The deck is the floor of a hexagonal display case. Goods turn above it; the drive and mains wiring hang below.

Take the centre of its top as datum, front towards -y. A body wall 233.6 mm across its outer flats and 3 mm thick is cemented on the rim, flush with it. An outer band, 234 mm across flats inside with 4 mm corner radii, is cemented round both. Six pillars support the deck near its edge from below.

A bush with an 11.06 mm shank, 5 mm long, is pressed in at the centre from above. It carries 24 N from the turning shelves. The motor hangs from two M3 screws at x = 14, y = ±29.5. A lamp lead in a rubber bush for a 5 mm hole passes at x = 64, y = -110.85, just inside the wall.

Rooms reach 35 °C, and the motor shaft warms the bush's seat about 43 K more. Yearly need: 1,000.

Load and press fit both ask for a thick plate, so this is 6 mm black acrylic where the walls are 3 mm. With 24 N at the centre and a simply supported rim, it sags about 0.3 mm (P a²(3 + ν) / 16π(1 + ν)D, a = 117 mm). A 3 mm plate would sag eight times as much. The 6 mm also takes the whole 5 mm shank.

The outline is a hexagon 233.6 mm across flats with 4 mm corners, its flats flush with the body's and 0.2 mm inside the band for cement.

It is laser cut. The centre hole is then reamed to 11 mm, because a press fit of 0.06 mm needs a truer hole than the laser leaves. The two 3.4 mm motor holes are drilled in the same jig, so the shaft lines up with the bush. The 5 mm lead hole keeps 3.4 mm of material to the edge.

At 35 °C the seat may reach 78 °C, above the 70 °C I want for acrylic. That needs a heat run.

The model, in CadQuery:

```python
"""Deck. The origin is the centre of its underside, 6 mm below the datum on its top."""

from math import cos, radians, sin
import cadquery as cq

T = 3                       # walls, covers, door, shelves
THICK = 6                   # the deck
BEND_R = 4                  # inside radius of the band's bends, and so of the deck's corners
CEMENT = 0.2                # bond line of two-part acrylic cement; 0.05 to 0.35 between body and band, as the sheet varies
M3_CLEAR = 3.4
BAND_A = 120
INNER_A = BAND_A - T
BODY_A = INNER_A - CEMENT
SOCKET_D = 11
CAN_X = 14
EAR_PITCH = 59
LEAD_R, LEAD_HOLE = 128, 5      # the lamp lead runs up the front right corner
LEAD_XY = (LEAD_R * cos(radians(60)), -LEAD_R * sin(radians(60)))
EARS = [(CAN_X, side * EAR_PITCH / 2) for side in (-1, 1)]


result = (
    cq.Workplane("XY")
    .polygon(6, 2 * BODY_A / cos(radians(30)))
    .extrude(THICK)
    .edges("|Z")
    .fillet(BEND_R)
    .faces(">Z")
    .workplane(origin=(0, 0, THICK))
    .hole(SOCKET_D)
    .pushPoints(EARS)
    .hole(M3_CLEAR)
    .pushPoints([LEAD_XY])
    .hole(LEAD_HOLE)
)
```
